The toy spider needs a short jointed feeler beside its right fang. It doesn't move and carries nothing, but expect knocks of about 1 N at the tip. A child plugs it in from above, and it must not turn or fall out.

From the middle of the wheel axle (x to the tail, y right, z up, mm), its seat is a 4.2 boss at (-15.3, 12.5), top z -1.1. A square hole of 1.96 goes right through it to z -4.7. One pair of the hole's sides points 75 degrees forward of straight sideways, and the feeler leaves that way.

A deck at z 3.6 later covers part of the seat. The head's skirt then closes over the feeler with a notch 3.9 wide, up to z 3.4. The fangs fill the space inside y 9.6, and the first leg passes outside y 22. At x -35 the floor is at z -5.5. Yearly need: 60,000.

A square tenon settles the direction: 2 mm across in a 1.96 mm hole, it grips and can't turn. It is 3.4 mm long and ends 0.2 mm short of the underside. A 1 N knock 20 mm out bends it with about 20 N mm, or 15 MPa, which ABS bears.

Above the tenon is a heel, 3.2 mm wide and high, that rests on the boss. Its top is at z 2.1, so under the deck it can rise only 1.5 mm, and the tenon stays in its hole.

The limb runs forward, rises to about z 13.8 at its top and curls down to a rounded tip well above the floor. Each segment swells at its end and steps down to the next, which makes the rings at the joints. The segments are 2.4 to 3.8 mm thick. Every cross section contains the mould's pull, so the curved limb leaves a two-part mould without undercuts.

CAD program (FreeCAD, mm):

```python
"""Right feeler, drawn about its root and reaching out along +Y, with Z up.

In the toy the root lies at (-15.3, 12.5, 0.5) from the middle of the wheel axle, and the feeler is turned 75 degrees about Z, toward the nose.
"""

import math
import FreeCAD as App
import Part
from FreeCAD import Vector

PLATE = 1.1
PLAY = 0.2  # running clearance, across
LEAD_IN = 0.3
LIMB_BEND, THIGH_SPANS = 3.6, 5
LIMB_ROUND = 1.9  # sections above this radius are a little oval, to stay thin enough to mould
FEELER_ROOT = (-15.3, 12.5, 0.5)
FEELER_TENON = 2
FEELER_HEEL = (-1.4, 1.2)
HEEL_HALF = 1.6
FEELER = dict(heading=-75, thigh=[(-21, 14, 0.5), (-23.3, 15.5, 8)], joints=[(-30, 18, 12), (-35, 16, 7), (-35.5, 13.5, 1.8)],
              radii=[(1.5, 1.6, 1.7, 1.6, 1.9), (1.4, 1.7, 1.5, 1.8), (1.4, 1.5, 1.7, 1.9), (1.3, 1.4, 1.4, 1.2)])
WORKS = 3.6  # the belly's floor lies this far below the axle and the deck this far above


def block(x, y, z):
    """A box between three pairs of limits."""
    return Part.makeBox(*(max(p) - min(p) for p in (x, y, z)), Vector(min(x), min(y), min(z)))


def loop(points):
    curve = Part.BSplineCurve()
    curve.interpolate(Points=points, PeriodicFlag=True, Parameters=[float(k) for k in range(len(points) + 1)])
    return Part.Wire([curve.toShape()])


def blend(values, t):
    """The value at t (0 to 1) on a smooth curve through evenly spaced values that never overshoots them."""
    k = min(int(t * (len(values) - 1)), len(values) - 2)
    u, rises = t * (len(values) - 1) - k, [b - a for a, b in zip(values, values[1:])]
    slopes = [rises[0], *(2 * p * q / (p + q) if p * q > 0 else 0 for p, q in zip(rises, rises[1:])), rises[-1]]
    return values[k] + rises[k] * u * u * (3 - 2 * u) + slopes[k] * u * (1 - u) ** 2 - slopes[k + 1] * u * u * (1 - u)


def along(path, t):
    """Point and direction at the fraction t of the length of a chain of curves."""
    curve = path[-1]
    if t == 1:  # the very end, so that the next segment starts on the same plane
        u = curve.LastParameter
    else:
        distance = t * sum(c.length() for c in path)
        for curve in path:
            if distance <= curve.length() or curve is path[-1]:
                break
            distance -= curve.length()
        u = curve.parameterAtDistance(distance, curve.FirstParameter)
    return curve.value(u), curve.getDN(u, 1).normalize()


def bezier(*poles):
    curve = Part.BezierCurve()
    curve.setPoles(list(poles))
    return curve


def limb_point(limb, root, p):
    return App.Rotation(Vector(0, 0, 1), limb["heading"]).multVec(Vector(*p) - Vector(*root))


def thigh_path(limb, root):
    """Two straight lines with a rounded corner between them."""
    start = Vector(0, 0, 0)
    corner, end = [limb_point(limb, root, p) for p in limb["thigh"]]
    back, on = (start - corner).normalize(), (end - corner).normalize()
    half = back.getAngle(on) / 2
    trim = LIMB_BEND / math.tan(half)
    a, b = corner + back * trim, corner + on * trim
    middle = corner + (back + on).normalize() * (LIMB_BEND / math.sin(half) - LIMB_BEND)
    return [Part.LineSegment(start, a), Part.Arc(a, middle, b), Part.LineSegment(b, end)]


def limb_sections(limb, root):
    """Centre, direction across and radius of each section, span by span. All sections contain X, the mould's pull."""
    thigh = thigh_path(limb, root)
    joints = [limb_point(limb, root, p) for p in (limb["thigh"][-1], *limb["joints"])]
    chords = [(b - a).normalize() for a, b in zip(joints, joints[1:])]
    ways = [along(thigh, 1)[1], *((a + b).normalize() for a, b in zip(chords, chords[1:])), chords[-1]]
    leads = [max((b - a).Length / 4, 2.5) for a, b in zip(joints, joints[1:])]
    paths = [thigh, *([bezier(a, a + u * lead, b - v * lead, b)] for a, b, u, v, lead in zip(joints, joints[1:], ways, ways[1:], leads))]
    steps, spans = [(1 - math.cos(k * math.pi / 6)) / 2 for k in range(7)], []
    for path, radii in zip(paths, limb["radii"]):
        count = THIGH_SPANS if path is thigh else 1
        spans += [[(*along(path, t), blend(radii, t)) for t in ((k + step) / count for step in steps)] for k in range(count)]
    toe, way, r = spans[-1][-1]
    spans.append([(toe + way * (r * math.sin(a)), way, r * math.cos(a)) for a in (step * math.radians(78) for step in steps)])
    return [[(at, Vector(1, 0, 0).cross(way).normalize(), r) for at, way, r in span] for span in spans]


def half_thickness(r):
    return min(r, LIMB_ROUND + (r - LIMB_ROUND) / 3)


def limb_segments(limb, root):
    """Each segment swells toward its end and steps down to the next, which makes the rings at the joints."""
    turns = [k * math.pi / 5 for k in range(10)]
    ring = lambda at, across, r: loop([at + Vector(half_thickness(r) * math.cos(t), 0, 0) + across * (r * math.sin(t)) for t in turns])
    return [Part.makeLoft([ring(*section) for section in span], True, False, False, 8) for span in limb_sections(limb, root)]


def make_feeler_right():
    segments = limb_segments(FEELER, FEELER_ROOT)
    # heel and square tenon; deck and head shut the heel in
    heel = block((-HEEL_HALF, HEEL_HALF), FEELER_HEEL, (-HEEL_HALF, HEEL_HALF))
    foot = -HEEL_HALF - (WORKS + PLATE + FEELER_ROOT[2] - HEEL_HALF - PLAY)
    side = (-FEELER_TENON / 2, FEELER_TENON / 2)
    tenon = block(side, side, (foot, -HEEL_HALF))
    feeler = segments[0].multiFuse(segments[1:] + [heel, tenon], 1e-5).removeSplitter()
    return feeler.makeChamfer(LEAD_IN, [e for e in feeler.Edges if e.CenterOfMass.z < foot + 0.01])


result = make_feeler_right()
Part.show(result)
```
